- Joins a humanoid's two legs to its waist. People handle it by its rims.
- Datum: the downward output faces of the hip drives, z = 0 upward. Hip axes are vertical, at x = ±102.5 mm.
- Each hip drive: bearing 70 × 90 × 10 mm at z = 9 to 19, held from below by a 102 mm ring with 12 M3 screws on a 96 mm circle. Gear ring on z = 30, with a 67 mm spigot 3 mm deep and 16 M4 screws on a 75 mm circle, heads 7 mm wide, put in from below. Above it, a motor can of 92 mm.
- Waist: a drum, 105 mm across, stands at z = 30 on the centre, with 12 M4 threads on a 98 mm circle. Its 88 mm motor hangs down to z = 12.5.
- Also carried: a small motion sensor inside, and an amplifier tray under the rear edge.
- Peak torque from the waist: 303 N·m sideways.
- One a year.

Three drives stand side by side, so the part is a trough with a thick floor. The floor is 21 mm: 10 for the hip bearing, 8 for the gear screws' heads and a 3 mm web that centres the gear. A bore of 89 mm in the middle lets the waist motor hang through.

The room inside is 298 × 112 mm. It clears the motor cans by 0.5 mm at the ends and the drum by 3.5 mm on each side. Its corners have a radius of 30 mm, which suits a stout cutter.

The walls carry the bending between hip and waist. Beside the drum, above the shallow hollows under the front edge, they are about 32 mm high. Counted at 15 mm thick and without the floor between them, they see 303,000 / (2 × 15 × 32² / 6) = 59 MPa.

A single piece is milled from a block of aluminium 6061-T6. The rims get a 0.5 mm chamfer, because hands meet them.

CAD program (FreeCAD, mm):

```python
"""Pelvis. Here z = 0 lies 91 mm below the hip drives' output faces, the brief's datum; y points to the rear."""

import math
import FreeCAD as App
import Part
from FreeCAD import Vector

HIP_X = 102.5
EDGE = 0.5  # lead-in chamfer
H7 = 0.02  # seats of outer rings, and the holes that dowels slip into, over the nominal diameter
PITCH = {3: 0.5, 4: 0.7}
CLEARANCE = {3: 3.4, 4: 4.5}
COUNTERBORE = {3: 6.1, 4: 7.5}


def turned(axis, angle):
    return App.Placement(Vector(), App.Rotation(axis, angle))


def circle_of(pcd, count, z=0.0, start=0.0, down=False):
    """Screw seats on a pitch circle; the heads face +z, or -z if down."""
    seat = App.Placement(Vector(pcd / 2, 0, z), App.Rotation(Vector(1, 0, 0), 180 if down else 0))
    return [turned(Vector(0, 0, 1), start + 360 * k / count) * seat for k in range(count)]


def seats_below(*points):
    return [App.Placement(Vector(*p), App.Rotation(Vector(1, 0, 0), 180)) for p in points]


class Screws:
    """A set of like screws. seats: where the heads bear, shanks toward -z; grip: what they clamp; sink: depth of their counterbores."""

    def __init__(self, m, length, grip, seats, sink=0):
        self.m = m
        self.length = length
        self.grip = grip
        self.seats = seats
        self.sink = sink

    def at(self, place):
        return Screws(self.m, self.length, self.grip, [place * seat for seat in self.seats], self.sink)

    @property
    def tapped(self):
        return self.length + 1.6 * PITCH[self.m]


GEAR_L = 40  # to the circular spline's seat
GEAR_W, GEAR_PILOT, GEAR_PCD, GEAR_COUNT = 10, 67, 75, 16
SPLINE = GEAR_L - GEAR_W  # the circular spline's front face
ROLLER_Z = 9
ROLLER_SEAT = 90 + H7
ROLLER_END = ROLLER_Z + 10
CASE_D = 88
WEB, HEAD_ROOM = 3, 82.6  # a size 25 drive is screwed to a web of its link; the bore round the screws' heads
GEAR_SCREWS = Screws(4, 20, GEAR_W + WEB, circle_of(GEAR_PCD, GEAR_COUNT, WEB - SPLINE, 180 / GEAR_COUNT))
RETAINER_T = 5
RETAINER_SCREWS = Screws(3, 12, RETAINER_T, [
    turned(Vector(0, 0, 1), half + 35 + 22 * k) * App.Placement(Vector(48, 0, RETAINER_T - ROLLER_Z), App.Rotation())
    for half in (0, 180) for k in range(6)])
BASE_Z = 76
BASE_T = 15
BASE_DRIVE = App.Placement(Vector(0, 0, BASE_Z + BASE_T), App.Rotation(Vector(0, 1, 0), 180))
PELVIS_Z = 100
PELVIS_FLOOR = BASE_Z + BASE_T + SPLINE
PELVIS_ROWS = ((0, 78, 141), (40, 77, 142), (80, 75, 151), (120, 71, 168), (162, 65, 196))  # x, half depth, top
PELVIS_X, PELVIS_ROOM = 157, (298, 112, 30)  # half width
DRUM_SCREWS = Screws(4, 25, PELVIS_FLOOR - PELVIS_Z - 4.5, circle_of(98, 12, PELVIS_Z + 4.5, 15, True), 4.5)
IMU_SCREWS = Screws(3, 20, PELVIS_FLOOR - PELVIS_Z - 5.5, seats_below((52, 41, PELVIS_Z + 5.5), (64, 45, PELVIS_Z + 5.5)), 5.5)
SCALLOPS, SCALLOP_Y, SCALLOP_DEPTH = ((2, 34), (42, 58), (62, 80)), -54, 5  # under the front edge, with ribs between them
PELVIS_TRAY_T = 7  # behind the pelvis, for the servo drives of both hip yaws, waist yaw and waist roll
PELVIS_TRAY_SCREWS = Screws(4, 10, PELVIS_TRAY_T - 4.2, seats_below(*[(x, 54, PELVIS_Z - PELVIS_TRAY_T + 4.2) for x in (-36, -24, 24, 36)]), 4.2)


def rounded(x0, x1, y0, y1, r, z0, z1):
    """A block with rounded upright edges."""
    box = Part.makeBox(x1 - x0, y1 - y0, z1 - z0, Vector(x0, y0, z0))
    return box.makeFillet(r, [e for e in box.Edges if abs(e.Vertexes[0].Z - e.Vertexes[1].Z) > 0.01])


def spun(profile):
    """Revolves a half section, given as (diameter, z), about the z axis."""
    points = [Vector(d / 2, 0, z) for d, z in profile]
    return Part.Face(Part.makePolygon(points + points[:1])).revolve(Vector(), Vector(0, 0, 1), 360)


def drill(body, *sets):
    """Clearance holes, with their counterbores."""
    tools = []
    for s in sets:
        hole, head = CLEARANCE[s.m], COUNTERBORE[s.m]
        if s.sink:
            top = [(hole, 0), (head, 0), (head, s.sink + 0.5), (0, s.sink + 0.5)]
        else:
            top = [(hole, 0.01), (0, 0.01)]
        tool = spun([(0, -s.grip - 0.2), (hole, -s.grip - 0.2)] + top)
        tools += [tool.transformed(seat.toMatrix()) for seat in s.seats]
    return body.cut(tools)


def tap(body, *sets):
    """Tapped holes: blind, with the tap drill's point."""
    tools = []
    for s in sets:
        core, floor = round((s.m - PITCH[s.m]) * 20 + 0.01) / 20, s.tapped + 1.6 * PITCH[s.m]
        tool = spun([(0, 0.3 - s.grip), (s.m, 0.3 - s.grip), (s.m, -s.tapped), (core, -s.tapped), (core, -floor), (0, -floor - 0.3 * core)])
        tools += [tool.transformed(seat.toMatrix()) for seat in s.seats]
    return body.cut(tools)


def between(rows, at):
    """The row at a first value, on a curve through the rows that never overshoots them."""
    rates = [[(v - u) / (b[0] - a[0]) for u, v in zip(a, b)] for a, b in zip(rows, rows[1:])]
    slopes = [rates[0], *([2 * p * q / (p + q) if p * q > 0 else 0 for p, q in zip(a, b)] for a, b in zip(rates, rates[1:])), rates[-1]]
    k = next((k for k in range(len(rates)) if (at - rows[k][0]) * (at - rows[k + 1][0]) <= 1e-9), len(rates) - 1)
    h = rows[k + 1][0] - rows[k][0]
    t = (at - rows[k][0]) / h
    return [(1 + 2 * t) * (1 - t) ** 2 * a + t * (1 - t) ** 2 * h * p + t * t * (3 - 2 * t) * b + t * t * (t - 1) * h * q for a, b, p, q in zip(rows[k], rows[k + 1], slopes[k], slopes[k + 1])]


def evenly(rows, count):
    return [between(rows, rows[0][0] + (rows[-1][0] - rows[0][0]) * k / (count - 1)) for k in range(count)]


def oval(x, z, a, b, n=2.0):
    """A section across x with half axes a (upright) and b; n: 2 is an ellipse, 6 nearly a rectangle."""
    turns = [math.pi * k / 16 for k in range(32)]
    radii = [(abs(math.cos(t)) ** n + abs(math.sin(t)) ** n) ** (-1 / n) for t in turns]
    points = [Vector(x, b * r * math.sin(t), z - a * r * math.cos(t)) for t, r in zip(turns, radii)]
    curve = Part.BSplineCurve()
    curve.interpolate(Points=points, PeriodicFlag=True, Parameters=[float(k) for k in range(33)])
    return Part.Wire([curve.toShape()])


def gear_seat(body, place):
    """The seat of a size 25 drive's output bearing, and the web whose bore centres the circular spline."""
    top, web = -ROLLER_Z, WEB - SPLINE
    seat = spun([
        (0, 0), (ROLLER_SEAT + 2 * EDGE, 0), (ROLLER_SEAT + 2 * EDGE, top), (ROLLER_SEAT, top - EDGE),
        (ROLLER_SEAT, -ROLLER_END), (HEAD_ROOM, -ROLLER_END), (HEAD_ROOM, web), (GEAR_PILOT, web),
        (GEAR_PILOT, -SPLINE - 0.1), (0, -SPLINE - 0.1)])
    return drill(body.cut(seat.transformed(place.toMatrix())), GEAR_SCREWS.at(place))


rows = [(-x, *rest) for x, *rest in PELVIS_ROWS[:0:-1]] + list(PELVIS_ROWS)
sections = [oval(x, (top + PELVIS_Z - 3) / 2, (top - PELVIS_Z + 3) / 2, half, 3.6) for x, half, top in evenly(rows, 13)]
body = Part.makeLoft(sections, True, False, False, 8)

outline = Part.makePolygon([Vector(x, -90, z) for x, z in (
    (PELVIS_X - 5, PELVIS_Z), (PELVIS_X + 1, 200), (-PELVIS_X - 1, 200), (5 - PELVIS_X, PELVIS_Z), (PELVIS_X - 5, PELVIS_Z))])
envelope = Part.Face(outline).extrude(Vector(0, 180, 0))
envelope = envelope.makeFillet(7, [
    e for e in envelope.Edges
    if abs(e.CenterOfMass.z - PELVIS_Z) < 0.01 and abs(abs(e.CenterOfMass.x) - (PELVIS_X - 5)) < 0.01])
body = body.common(envelope)

body = body.cut(rounded(-PELVIS_ROOM[0] / 2, PELVIS_ROOM[0] / 2, -PELVIS_ROOM[1] / 2, PELVIS_ROOM[1] / 2, PELVIS_ROOM[2], PELVIS_FLOOR, 210))
body = body.Solids[0]
body = body.makeChamfer(EDGE, [e for e in body.Edges if isinstance(e.Curve, Part.BSplineCurve)])  # the rims of both ends and of the room, which a hand meets

for x in (HIP_X, -HIP_X):
    place = App.Placement(Vector(x, 0, 0), App.Rotation()) * BASE_DRIVE
    body = gear_seat(body, place)
    body = tap(body, RETAINER_SCREWS.at(place))
body = body.cut(Part.makeCylinder((CASE_D + 1) / 2, PELVIS_FLOOR - PELVIS_Z + 2, Vector(0, 0, PELVIS_Z - 1)))
for x0, x1 in SCALLOPS:
    for left, right in ((x0, x1), (-x1, -x0)):
        body = body.cut(rounded(left, right, -95, SCALLOP_Y, 7, PELVIS_Z - 1, PELVIS_Z + SCALLOP_DEPTH))
body = drill(body, DRUM_SCREWS, IMU_SCREWS)
body = tap(body, PELVIS_TRAY_SCREWS)

result = body
Part.show(result)
```
